- Carries one end of a spring-loaded roller, and slides in a window of the machine's side frame.
- Datum: the frame's inner face and the roller's axis at rest.
- Window: in a 4 mm frame, 18.5 mm high, from 10 mm behind the axis to 11 mm ahead of it. The roller needs 2 mm of travel ahead and 1 mm back.
- Journal: 9.96 mm, 680 rpm. The roller's 16 mm shoulder stands 3.3 mm inside the frame's face.
- Spring: 8 mm across, centred on the frame's thickness, pushing back from 9 mm ahead of the axis with up to 45 N.
- A gear turns 8 mm outside the frame's inner face.
- Paper dust, eight hours a day, never oiled.
- Six per machine, 4,800 a year.

Never oiled and 4,800 a year: that points to sintered bronze, pressed to shape, sized to a 10 mm bore over a polished pin and soaked in oil. The bore isn't reamed, as that would smear shut the pores that feed it oil. Over a 10 mm bore, 45 N gives 0.45 MPa; at 0.36 m/s the product is 0.16 MPa m/s, low for this material.

The body is 18 mm square. In the window that leaves the 2 mm and 1 mm of travel, and 0.25 mm above and below. It is 7 mm deep, so it passes through the frame and ends 1 mm short of the gear.

A 3 mm flange lies between the frame and the roller's shoulder and keeps the block from slipping outward. It is 22 mm high, overlapping the frame above and below, but only 18 mm along the travel. Flange and body therefore end in one flat face, on which the whole 8 mm spring seats. Every outline runs straight along the pressing direction.

CAD program (CadQuery, mm):

```python
"""Bearing block. Oil-soaked bronze; its flange lies on the frame's inner face at z = 0."""

import cadquery as cq

JOURNAL = 10
FLANGE_T = 3
BLOCK = 18
BLOCK_L = 10
BLOCK_FLANGE = 22

flange = (
    cq.Workplane("XY")
    .box(BLOCK, BLOCK_FLANGE, FLANGE_T, centered=(True, True, False))
    .edges("|Z")
    .fillet(0.5)
)
body = (
    cq.Workplane("XY", origin=(0, 0, FLANGE_T - BLOCK_L))
    .box(BLOCK, BLOCK, BLOCK_L - FLANGE_T, centered=(True, True, False))
    .edges("|Z")
    .fillet(0.5)
)
block = flange.union(body).faces(">Z").workplane(origin=(0, 0, 0)).hole(JOURNAL)

result = block
```
